- 80 a year.
- Seats one girder of a service walkway on a bracket's arm, and takes the screws that hold it down.
- Datum: the girder's centreline; the girder is 50 mm wide and crosses the arm.
- Below: the arm, a tube 100 mm wide with corner radius 8, to which the lug is joined.
- Above: a 10 mm foot plate under the girder, slotted for two M12 screws, 44 mm apart, 42 mm outside the datum. The screws are 25 mm long and sit on 2.5 mm washers.
- Load: about 3 kN down.
- The arm's top can't be reached from inside.

Nobody can hold a nut inside the tube, so the lug itself must carry the threads. The screws have 25 - 10 - 2.5 = 12.5 mm left below the foot plate. A 15 mm plate takes all of that, a full diameter of M12, and the tips stay clear of the arm.

The tube's flat top is 100 - 2 × 8 = 84 mm wide. I make the lug just as wide, so that it lies flat and leaves the rounded corners beside it for the weld. Along the arm it measures 90 mm, with its middle 15 mm outside the girder's centreline. This leaves 18 mm from the screws' centres to the edge.

The load only presses it onto the arm, and S235 is ample. It is laser-cut with 5 mm corners, then drilled and tapped M12 before it is welded on.

CAD program (build123d, mm):

```python
"""Arm lug. The origin is the middle of its underside, 15 mm outside the girder's centreline; y points outward, away from the girder."""

from build123d import *

def spots(place, points, z=0):
    return [place * Pos(u, v, z) for u, v in points]


def grid(us, vs):
    return [(u, v) for u in us for v in vs]


def pair(half):
    return (-half, half)


LUG = (84, 90)
LUG_BOLTS = grid(pair(22), (27,))
ARM_LUG_T = 15
HERE = Location()


def holes(piece_at, places, d, reach=None):
    """Holes on the axes of those places, in the piece that stands at piece_at; right through, or reach each way."""
    with Locations(*(piece_at.inverse() * place for place in places)):
        Hole(d / 2, reach)


def holes_at(points, d):
    holes(HERE, spots(HERE, points), d)


def plate(width, length, thickness, corner=0, centre=(0, 0)):
    with BuildPart() as part:
        with BuildSketch() as sketch:
            with Locations(centre):
                Rectangle(width, length)
            if corner:
                chamfer(sketch.vertices(), corner)
        extrude(amount=thickness)
    return part.part


with BuildPart() as part:
    add(plate(*LUG, ARM_LUG_T, 5))
    holes_at(LUG_BOLTS, 12)

result = part.part
```
